In our walking robot the head's cover is carried by the drive that tilts it. Please design the frame between the two. Yearly need: 1,000.

Datum: the tilt axis (x, sideways) at the middle of the drive; y back, z up.

Drive: case faces at x = ±11.5, each with M2 threads at y = ±11, z = 6 and 19, and a 12 mm boss on the axis. Discs of 20 mm turn on the bosses from x = ±15.5 outward. The case ends at z = 23, and its lead plugs in there from above; leave 10 mm.

Cover: its flat roof has its underside at z = 39.5. M2 screws come down through it at x = ±8, y = 3.7 and need threads. Ahead of that, other tabs hang under the roof as far back as y = -4.8. The roof should not rock on its screws.

The drive stalls at 1.2 N·m, and the robot sometimes falls on its head.

The frame must grip the drive on both sides and offer a level seat above it. I fold it as an upside-down U from 1.5 mm aluminium 5052-H32.

The cheeks are 23.2 mm apart, 0.1 mm a side over the case. Each takes four case screws and has a 15 mm opening for the boss. Cheek and screw heads end at x = 14.7, inside the turning discs.

The seat's underside is at z = 38, 15 mm above the case, so the plug and its lead fit below.

Two screws in one row would let the roof rock. Ahead of the seat, and parted from it by a 0.8 mm slit, each cheek therefore turns in once more as a foot. The two feet reach forward to y = -4.4, 0.4 mm behind the neighbours' tabs.

The clinch nuts at x = ±8 need 3.6 mm holes, which would end 0.3 mm from the bend. So the bend stops short there, and the seat goes on flat to x = 11.2 as an ear round each nut. How the frame takes a fall is to be tested.

CAD program (CadQuery, mm):

```python
"""Head frame. Stands on the tilt servo and carries the hood, whose roof also rests on two feet ahead of the screws"""

from math import cos, radians, sin
import cadquery as cq

BOTH = (-1, 1)
T = 1.5
R = T
RELIEF = 0.8
PLAY = 0.1
M2_CLEAR = 2.2
NUT_HOLE = 3.6
SMALL_H = 11.5
SMALL_ROWS, SMALL_HOLE_Y, SMALL_BOSS = (6, 19), 11, 6
SMALL_HOLES = [(x, s * SMALL_HOLE_Y) for x in SMALL_ROWS for s in BOTH]
SMALL_BAY = SMALL_H + PLAY
HOOD_Z = 41
HOOD_SCREW_X = 8
HOOD_SCREW_Y = 3.7

under, flat, front, wide = HOOD_Z - 2 * T, SMALL_BAY - R, -4.4, 14
ear = (HOOD_SCREW_Y - 3, HOOD_SCREW_Y + 3)
reach = HOOD_SCREW_X + 3.2


def fold(low, high):
    """A strip of the roof from y = low to high, with the bend that leads down into the right wall."""
    c, s = cos(radians(45)), sin(radians(45))
    hinge = under - R
    return (
        cq.Workplane("XZ", origin=(0, high, 0))
        .moveTo(flat - 5, under)
        .lineTo(flat, under)
        .threePointArc((flat + R * c, hinge + R * s), (flat + R, hinge))
        .lineTo(flat + R + T, hinge)
        .threePointArc((flat + (R + T) * c, hinge + (R + T) * s), (flat, under + T))
        .lineTo(flat - 5, under + T)
        .close()
        .extrude(high - low)
    )


# Right half of the roof, with the ear that gives the nut its edge
roof = (
    cq.Workplane("XY", origin=(0, 0, under))
    .polyline([
        (0, ear[0]),
        (reach, ear[0]),
        (reach, ear[1]),
        (flat - RELIEF, ear[1]),
        (flat - RELIEF, ear[1] + RELIEF),
        (flat, ear[1] + RELIEF),
        (flat, wide),
        (0, wide),
    ])
    .close()
    .extrude(T)
    .edges("|Z").edges(">X").edges("<Y").fillet(1.5)
)
nut_hole = (
    cq.Workplane("XY", origin=(0, 0, under - 1))
    .center(HOOD_SCREW_X, HOOD_SCREW_Y)
    .circle(NUT_HOLE / 2)
    .extrude(T + 2)
)
roof = roof.cut(nut_hole)

# Right wall, bolted to the servo
wall = (
    cq.Workplane("YZ", origin=(SMALL_BAY, 0, 0))
    .polyline([
        (front, under - R),
        (wide, under - R),
        (wide, 2.5),
        (-wide, 2.5),
        (-wide, 23),
        (front, under - 5),
    ])
    .close()
    .extrude(T)
    .edges("|X").edges("<Y").edges(">Z").fillet(2)
    .edges("|X").edges("<Z").fillet(1.5)
)
boss_hole = cq.Workplane("YZ").circle(SMALL_BOSS + 1.5).extrude(SMALL_BAY + 2 * T)
screw_holes = (
    cq.Workplane("YZ")
    .pushPoints([(across, along) for along, across in SMALL_HOLES])
    .circle(M2_CLEAR / 2)
    .extrude(SMALL_BAY + 2 * T)
)
wall = wall.cut(boss_hole).cut(screw_holes)

result = (
    wall
    .union(fold(front, ear[0] - RELIEF))
    .union(fold(ear[1] + RELIEF, wide))
    .union(roof)
    .mirror("YZ", union=True)
)
```
